Cover for the right drive wheel of a robot vacuum. X forward, Y left, Z up from the floor under the centre.

- Chassis joint at z 28, on a 2 mm wall whose outside runs through (-45.5, -103), (64, -103), (64, -137), (59, -141.5), (-29.5, -141.5), (-45.5, -127); bosses for 2.9 mm screws at (-50.5, -118), (-3, -146), (68.8, -105.5).
- Wheel: 65 x 15 mm, axle at x -8, z 32.5, middle at y -114.5.
- Its arm pivots at x 45.8, z 28 on journals of 28 mm (y -102.5 to -105.3) and 8 mm (y -139.2 to -142). The chassis holds their lower halves.
- The arm's gear case (y -123.5 to -136.6) tops out at z 53 over the axle. This part limits the arm: wheel up as given, then 30° down. Upward load 23 N.
- The arm's lever passes up through this part, leaning 15° forward. It spans y -112 to -134.6, and its back lies up to 1.6 mm behind its centreline through the pivot. A spring at y -133, z 63.3 pulls it back with 10.5 N; hold the spring's other end at x -16.5.
- A drop switch screws on behind the lever at (31.1, -115 ±3.25).
- Ceiling: z 68, and 69 over the wheel.

50,000 yearly.

Headroom decides the shape. Over the wheel an arch leaves the tyre 2.2 mm and is itself only 1.6 thick, so its top is at 32.5 + 36.3 = 68.8, just under the pocket at 69. Elsewhere the roof drops to z 56.8, which makes room for spring and switch above it.

It is moulded in ABS with 2 mm walls. The saddles open downward and are 0.25 mm larger than the journals, so the arm is laid into the chassis and this part closes over it.

Both stops are moulded in. A pad under the roof meets the gear case at z 53, straight over the axle, so the wheel's push twists the arm between axle and pivot but doesn't bend it. The rear end of the lever's slot, at x 36.4, ends the drop.

The spring hooks on a 3.4 mm square post. Its pull acts 6.5 above the roof: 68 N·mm / 6.5 mm³ = 10 MPa, and a low rib in front supports the foot.

The part in build123d (millimetres):

```python
"""Right wheel housing."""

from math import asin, cos, degrees, radians, sin, tan
from build123d import *

def polar(r, angle, at=(0, 0)):
    return at[0] + r * cos(radians(angle)), at[1] + r * sin(radians(angle))


WALL, THIN, DRAFT = 3.0, 2.0, 1.0
SHUT_OFF = 3
SMALL, LARGE = 2.2, 2.9  # thread-forming screws
PILOT, CLEAR, BOSS = {SMALL: 1.7, LARGE: 2.3}, {SMALL: 2.5, LARGE: 3.2}, {SMALL: 4.8, LARGE: 6.2}
DECK_Z = 71
SWITCH = (6.5, 12.8, 5.8)
SWITCH_HOLES = 6.5
WHEEL_TRAIN = [(0.7, 12, 48), (0.6, 12, 48), (0.5, 12, 48)]
SIDE_TRAIN = [(0.5, 13, 48), (0.5, 13, 40), (0.5, 12, 40)]
ROLLER_TRAIN = [(0.7, 24, 25), (0.7, 12, 24), (0.5, 12, 40)]
WHEEL_AXES, SIDE_AXES, ROLLER_AXES = ([sum(m * (a + b) / 2 for m, a, b in train[:k]) for k in range(4)] for train in (WHEEL_TRAIN, SIDE_TRAIN, ROLLER_TRAIN))
CASE_DEPTH = 11.1
WHEEL_D = 65
TREAD_GAP = 2.2
ARCH_WALL = 1.6
AXLE_X = -8  # behind the centre of mass, with a full tank too
AXLE_Z, PIVOT_Z, ARM_Y, ARM_R, DROP = WHEEL_D / 2, 28, 123.5, 20.5, 30
ARM_TILT = degrees(asin((AXLE_Z - PIVOT_Z) / WHEEL_AXES[3]))
PIVOT_X = AXLE_X + WHEEL_AXES[3] * cos(radians(ARM_TILT))
JOURNAL_D = 28
TRUNNION_D = 8
WELL = [(AXLE_X + x, y) for x, y in ((-37.5, 103), (72, 103), (72, 137), (67, 141.5), (-21.5, 141.5), (-37.5, 127))]
WELL_SCREWS, ROOF_Z = [(AXLE_X + x, y) for x, y in ((-42.5, 118), (5, 146), (76.8, 105.5))], 56.8
LEVER = 36.5
LEVER_LEAN = DROP / 2
SPRING_Y = 132.9
ANCHOR_X = AXLE_X - 4
HOOK_X, HOOK_Z = polar(LEVER, 90 - LEVER_LEAN, (PIVOT_X, PIVOT_Z))
LIFT_SWITCH = (PIVOT_X - 11.5, 115)  # behind the lever, which reaches it when the wheel has dropped 23 of its 27


def polygon(points, inset=0, r=0):
    area = sum(a[0] * b[1] - a[1] * b[0] for a, b in zip(points, [*points[1:], points[0]]))
    with BuildSketch() as sketch:
        Polygon(*(points if area > 0 else points[::-1]), align=None)
        if inset:
            offset(amount=-inset, kind=Kind.INTERSECTION)
        if r:
            fillet(sketch.vertices(), r)
    return sketch.sketch


def rect(x0, x1, y0, y1, inset=0, r=0):
    x0, x1, y0, y1 = min(x0, x1) + inset, max(x0, x1) - inset, min(y0, y1) + inset, max(y0, y1) - inset
    return polygon([(x0, y0), (x1, y0), (x1, y1), (x0, y1)], r=r)


def pads(w, h, *points, r=0):
    with BuildSketch() as sketch:
        with Locations(*points or [(0, 0)]):
            RectangleRounded(w, h, r) if r else Rectangle(w, h)
    return sketch.sketch


def discs(d, *points):
    with BuildSketch() as sketch:
        with Locations(*points or [(0, 0)]):
            Circle(d / 2)
    return sketch.sketch


def prisms(sketch, z0, z1, draft=DRAFT, on=Plane.XY):
    """Extrudes a sketch from z0, where it has its size, to z1; a positive draft narrows it on the way."""
    start, solids = on.offset(z0), []
    way = start.z_dir * (1 if z1 > z0 else -1)
    for face in sketch.faces():
        solid = Solid.extrude(start * face, way * abs(z1 - z0))
        walls = [f for f in solid.faces() if abs(f.normal_at().dot(way)) < 0.5]
        solids.append(solid.draft(walls, Plane(start.origin, z_dir=way), draft) if draft else solid)
    return solids


def pull(sketch, z0, z1, draft=DRAFT, mode=Mode.ADD, on=Plane.XY):
    add(prisms(sketch, z0, z1, draft, on), mode=mode)


def cut(sketch, z0, z1, draft=0, on=Plane.XY):
    pull(sketch, z0, z1, draft, Mode.SUBTRACT, on)


def across(sketch, y0, y1, mode=Mode.ADD):
    """Extrudes a side view (x, z) from y0 to y1."""
    pull(sketch, -y0, -y1, 0, mode, Plane.XZ)


def edges_at(body, *heights):
    """The edges that lie flat at these heights."""
    return body.edges().filter_by(lambda edge: any(all(abs((edge @ t).Z - z) < 0.01 for t in (0, 0.5, 1)) for z in heights))


def round_all_but(body, z, r):
    """Rounds a body's edges, but for those of its open face at z."""
    fillet(body.edges() - edges_at(body, z), r)


def pilots(points, mouth, floor, screw, on=Plane.XY):
    cut(discs(PILOT[screw] + 0.1, *points), mouth, floor, 0.6, on)


def well(side, inset=0):
    return polygon([(x, side * y) for x, y in WELL], inset)


def arm_saddles(side):
    """The bores in which a swing arm's two journals turn."""
    return [solid for d, y in ((JOURNAL_D, 101), (TRUNNION_D, 137)) for solid in prisms(discs(d + 0.25, (PIVOT_X, PIVOT_Z)), -side * y, -side * (y + 6), 0, Plane.XZ)]


LIFT_SCREWS = [(LIFT_SWITCH[0] - SWITCH[0] / 2, LIFT_SWITCH[1] + way * SWITCH_HOLES / 2) for way in (1, -1)]


def anchor_window(side):
    """Under the spring anchor's lip; its three free sides lean."""
    back, span = ANCHOR_X - 3.35, (HOOK_Z + 1.2, ROOF_Z - THIN)
    with BuildPart() as window:
        pull(pads(4.2, 3.2, (back, side * SPRING_Y)), *span, -SHUT_OFF)
        pull(rect(back - 10, back, -150, 150), *span, -0.5, Mode.INTERSECT)
    return window.solids()


def wheel_housing():
    """The left-hand housing; the chassis has the lower halves of its two saddles."""
    axle, under = (AXLE_X, AXLE_Z), ROOF_Z - THIN
    stop_x = PIVOT_X - (ROOF_Z - PIVOT_Z) * tan(radians(LEVER_LEAN)) - 1.6 / cos(radians(LEVER_LEAN))
    ears = WELL_SCREWS
    with BuildPart() as housing:
        for inset, arch_gap, mode in ((0, TREAD_GAP + ARCH_WALL, Mode.ADD), (THIN, TREAD_GAP, Mode.SUBTRACT)):
            with BuildPart(mode=mode) as body:
                pull(rect(WELL[0][0], PIVOT_X, WELL[0][1], WELL[-1][1] - 0.2, inset), PIVOT_Z, DECK_Z)
                across(discs(WHEEL_D + 2 * arch_gap, axle), 100, 130, Mode.INTERSECT)
                pull(well(1, inset), PIVOT_Z, ROOF_Z - inset)
                round_all_but(body, PIVOT_Z, THIN / 2 if inset else THIN)
            if not inset:
                pull(discs(7, *ears), PIVOT_Z, PIVOT_Z + WALL, 0)
                for (x, y), (dx, dy) in zip(ears, ((1, 0), (0, -1), (-1, 0))):
                    pull(pads(7 - abs(dx), 7 - abs(dy), (x + 3 * dx, y + 3 * dy)), PIVOT_Z, PIVOT_Z + WALL, 0)
        cut(discs(CLEAR[LARGE], *ears), PIVOT_Z, PIVOT_Z + WALL)
        add(arm_saddles(1), mode=Mode.SUBTRACT)
        # The pad is the arm's upper stop, and the slot's end its lower one
        pull(rect(AXLE_X - 3, AXLE_X + 3, ARM_Y + 7, ARM_Y + CASE_DEPTH + 1), under, AXLE_Z + ARM_R)
        cut(rect(stop_x, PIVOT_X + 10.6, ARM_Y - 12.2, ARM_Y + CASE_DEPTH + 0.7), under, ROOF_Z)
        cut(rect(stop_x + 5, HOOK_X + 4, SPRING_Y - 2.3, ARM_Y + CASE_DEPTH + 0.7), under, ROOF_Z)
        # Spring anchor, its lip over a window, and the drop switch's bosses
        pull(rect(ANCHOR_X - 3.4, ANCHOR_X, SPRING_Y - 1.7, SPRING_Y + 1.7), HOOK_Z + 3, ROOF_Z, -0.5)
        pull(rect(ANCHOR_X - 5.2, ANCHOR_X - 1, SPRING_Y - 1.5, SPRING_Y + 1.5), HOOK_Z + 3, HOOK_Z + 1.2, 0)
        pull(rect(ANCHOR_X - 1, ANCHOR_X + 5, SPRING_Y - 1, SPRING_Y + 1), ROOF_Z + 2.4, ROOF_Z, -DRAFT)
        add(anchor_window(1), mode=Mode.SUBTRACT)
        pull(discs(BOSS[SMALL], *LIFT_SCREWS), under - 7, under + 1, -0.8)
        pilots(LIFT_SCREWS, ROOF_Z, under - 5.9, SMALL)
    return housing.part


with BuildPart() as housing:
    add(wheel_housing())
    mirror(about=Plane.XZ, mode=Mode.REPLACE)

result = housing.part
```
